Housing of a pneumatic rotary table: two rack pistons turn a pinion between them. Datum: centre of the mounting face; X along the pistons, Z up.

- Pistons: 18 bores, Y ±15.25, Z 16, 93 long.
- An air passage past each bore, end to end, at Y ±23.5, Z 30.
- Pinion on Z: teeth 19 across, collar 30 across from Z 26.5. Bearings 21 × 5 from Z 2.5 and 42 × 9 from Z 29.2.
- Bearing retainer on the top face, Z 37: four M5 × 12 on a 35 square, entering 8.3.
- End covers: M5 at Y ±24.5, Z 4.7 and Y ±10.5, Z 31.8.
- Machine: two M10 at X ±38, or M8 socket screws from above; 17 H9 register; 4 mm pins in slots, 24 to 26 out along X below and 36 to 38 out at 45° above; four M6 on 76 × 34 on top.
- Magnetic switches, 4 mm round, slide along both sides.
- Air at 1 MPa. 12,000 a year.

The long features run along X, so I extrude 6063. The die gives both bores, both passages and four switch grooves. Drilling a 3 mm passage 93 deep would be slow, and 12,000 a year pays for the die. The bores are then honed and the outside anodised.

The section is 65 × 37. The web between the bores is 12.5 thick, which leaves about 1.3 beside each M10 thread. One 8.6 hole serves as the M10 tapping drill and as clearance for M8, whose heads sink into 14 mm counterbores.

The pinion's cavity is 22 across and opens into both bores. Above them it widens to 36 for the collar, then to the 42 bearing seat, so the pinion and both bearings enter from the top.

The retainer's threads begin 1.5 down, under a clearance bore, so that the short screws can stretch. Their holes end flat, 1.2 above the cylinder bores. Each bore has a 30° lead-in that spares the seal lips.

The part in CadQuery (millimetres):

```python
"""Body."""

import math
import cadquery as cq

body_l, body_w, body_h, body_r = 93, 65, 37, 0.5
bore_d, bore_y, bore_z = 18, 15.25, 16  # 30.5 apart, which gives the racks a face 10 wide
bore_lead, bore_lead_angle = 0.4, 30  # for the seals' lips
passage_d, port_y, port_z = 3, 23.5, 30  # passages
switch_d, switch_gap, switch_y, switch_zs = 4.2, 3.2, 30.1, (10, 22)  # for 4 mm round magnetic switches
reliefs, relief_run, relief_r = ((13.1, 18.9, 2.3), (25.1, 34, 2.5)), 1.2, 1  # from Z, to Z, depth
band_y, band_depth = 28, 0.4
gutter_y0, gutter_y1, gutter_depth, gutter_run = 10, 21, 1.6, 1.4
top_channel_y, top_channel_depth = 12, 0.5
mount_x, mount_d, mount_depth, mount_bore = 38, 10, 15, 8.6  # M10 from below, or M8 ISO 4762 from above
mount_cbore_d, mount_seat_z = 14, 28
top_hole_y, top_hole_d, top_hole_depth = 17, 6, 8  # four M6 on 76 x 34
centring_d = 17  # H9 register in the base
slot_w, slot_travel, slot_depth = 4, 2, 4.5  # H9 locating slots for 4 mm ISO 2338 pins
base_slot_r, top_slot_r, top_slot_angle = 24, 36, 45
cavity_d, collar_room_d, collar_room_z = 22, 36, 26
lead_in = 0.3  # chamfer on bores and threads
PITCH = {3: 0.5, 4: 0.7, 5: 0.8, 6: 1.0, 10: 1.5}
TAP_DRILL = {3: 2.5, 4: 3.3, 5: 4.2, 6: 5.0, 10: mount_bore}
CLEARANCE = {3: 3.4, 4: 4.5, 5: 5.5}
drill_angle = 140
lower_bearing, lower_bearing_z = (12, 21, 5, 14.9, 18.6), 2.5  # 6801
upper_bearing, upper_bearing_z = (25, 42, 9, 30.2, 37), 29.2  # 6905
seat_press = 0.02
retainer_pitch = 35
retainer_screw_d = 5
retainer_free_depth, retainer_tap_depth, retainer_drill_depth = 1.5, 9.5, 10.8
cover_screw_d = 5
cover_tap_depth = 11
cover_screw_at = [(side * y, z) for y, z in ((24.5, 4.7), (10.5, 31.8)) for side in (-1, 1)]  # the lower heads stay clear of the mounting face
bore_lead_l = bore_lead / math.tan(math.radians(bore_lead_angle))
lower_seat_d = lower_bearing[1] - seat_press
cavity_z = lower_bearing_z + lower_bearing[2] + lead_in
seat_lead_z = body_h - top_channel_depth - lead_in
bores = [(side * bore_y, bore_z) for side in (-1, 1)]
ports = [(side * port_y, port_z) for side in (-1, 1)]


def polar(radius, angle):
    return radius * math.cos(math.radians(angle)), radius * math.sin(math.radians(angle))


def drill_point(d, angle=drill_angle):
    return d / 2 / math.tan(math.radians(angle / 2))


def drilled_depth(d, thread_depth):
    """The tapping drill's full diameter runs on two pitches under the thread."""
    return thread_depth + 2 * PITCH[d]


def turned(outline):
    """The solid of an outline of (radius, z) about the z axis."""
    return cq.Workplane("XZ").polyline(outline).close().revolve(360, (0, 0, 0), (0, 1, 0)).val()


def at_points(points, tool):
    """A copy of the tool at each point of a workplane."""
    return points.eachpoint(lambda loc: tool.moved(loc), True)


def tapped_hole(d, thread_depth, depth=None):
    """A countersunk, tapped blind hole, from z = 0 down."""
    core, depth = TAP_DRILL[d] / 2, depth or drilled_depth(d, thread_depth)
    return turned([(0, 0), (d / 2 + lead_in, 0), (d / 2, -lead_in), (d / 2, -thread_depth), (core, -thread_depth),
                   (core, -depth), (0, -depth - drill_point(2 * core))])


def locating_slot(radius, angle, z=0):
    x, y = polar(radius + slot_travel / 2, angle)
    return cq.Workplane("XY", origin=(x, y, z)).slot2D(slot_travel + slot_w, slot_w, angle)


def retainer_screw_hole():
    """A clearance bore, then the thread, in a flat-bottomed hole from z = 0 down."""
    free, major, core = CLEARANCE[retainer_screw_d] / 2, retainer_screw_d / 2, TAP_DRILL[retainer_screw_d] / 2
    return turned([(0, 0), (free, 0), (free, -retainer_free_depth), (major, -retainer_free_depth - drill_point(2 * (free - major))),
                   (major, -retainer_tap_depth), (core, -retainer_tap_depth), (core, -retainer_drill_depth), (0, -retainer_drill_depth)])


# the extruded section, with x = Y and y = Z
side = body_w / 2
rounded = [(gutter_y0, 0), (gutter_y0 + gutter_run, gutter_depth), (gutter_y1 - gutter_run + band_depth, gutter_depth), (gutter_y1, band_depth)]
flank = [p for z0, z1, deep in reliefs for p in ((side, z0), (side - deep, z0 + relief_run), (side - deep, z1 - relief_run), (side, z1))]
relief_corners = [p for p in rounded + flank if p[0] < side]
switches = [(switch_y, z) for z in switch_zs]
body = (
    cq.Workplane("YZ", origin=(-body_l / 2, 0, 0))
    .polyline([(0, 0), *rounded, (band_y - band_depth, band_depth), (band_y, 0), (side, 0), *flank, (side, body_h),
               (top_channel_y, body_h), (top_channel_y - top_channel_depth, body_h - top_channel_depth), (0, body_h - top_channel_depth)])
    .close()
    .extrude(body_l)
    .edges("|X")
    .filter(lambda e: any(math.dist((e.Center().y, e.Center().z), p) < 0.01 for p in relief_corners))
    .fillet(relief_r)
    .pushPoints(switches).circle(switch_d / 2).extrude(body_l, combine="cut")
    .pushPoints(switches).rect(switch_d, switch_gap, centered=(False, True)).extrude(body_l, combine="cut")
    .edges("|X and >Y").fillet(body_r)
    .mirror("XZ", union=True)
    .pushPoints(bores).circle(bore_d / 2).extrude(body_l, combine="cut")
    .pushPoints(ports).circle(passage_d / 2).extrude(body_l, combine="cut")
)

# both ends: lead-ins for the seals, threads for the covers
seal_lead = turned([(0, 0), (bore_d / 2 + bore_lead, 0), (bore_d / 2, -bore_lead_l), (0, -bore_lead_l)])
cover_hole = tapped_hole(cover_screw_d, cover_tap_depth)
for turn in (1, -1):
    end = cq.Plane(origin=(turn * body_l / 2, 0, 0), xDir=(0, turn, 0), normal=(turn, 0, 0))
    body = body.cut(at_points(cq.Workplane(end).pushPoints(bores), seal_lead))
    body = body.cut(at_points(cq.Workplane(end).pushPoints(cover_screw_at), cover_hole))

# register, lower bearing seat, pinion cavity, room for the collar, upper bearing seat
lower_r, upper_r = lower_seat_d / 2, upper_bearing[1] / 2
body = body.cut(cq.Workplane(obj=turned(
    [(0, 0), (centring_d / 2 + lead_in, 0), (centring_d / 2, lead_in), (centring_d / 2, lower_bearing_z), (lower_r, lower_bearing_z),
     (lower_r, cavity_z), (cavity_d / 2, cavity_z + (cavity_d / 2 - lower_r)), (cavity_d / 2, collar_room_z), (collar_room_d / 2, collar_room_z),
     (collar_room_d / 2, upper_bearing_z), (upper_r, upper_bearing_z), (upper_r, seat_lead_z), (upper_r + body_h - seat_lead_z, body_h), (0, body_h)])))

# mounting holes
mount_hole = turned([(0, 0), (mount_d / 2 + lead_in, 0), (mount_d / 2, lead_in), (mount_d / 2, mount_depth), (mount_bore / 2, mount_depth),
                     (mount_bore / 2, mount_seat_z), (mount_cbore_d / 2, mount_seat_z), (mount_cbore_d / 2, body_h), (0, body_h)])
body = body.cut(at_points(cq.Workplane("XY").pushPoints([(mount_x, 0), (-mount_x, 0)]), mount_hole))
top = cq.Workplane("XY", origin=(0, 0, body_h))
body = body.cut(at_points(top.rarray(2 * mount_x, 2 * top_hole_y, 2, 2), tapped_hole(top_hole_d, top_hole_depth)))
body = body.cut(at_points(top.rarray(retainer_pitch, retainer_pitch, 2, 2), retainer_screw_hole()))

body = body.cut(locating_slot(base_slot_r, 0).extrude(slot_depth))
body = body.cut(locating_slot(top_slot_r, top_slot_angle, body_h).extrude(-slot_depth))

result = body
```
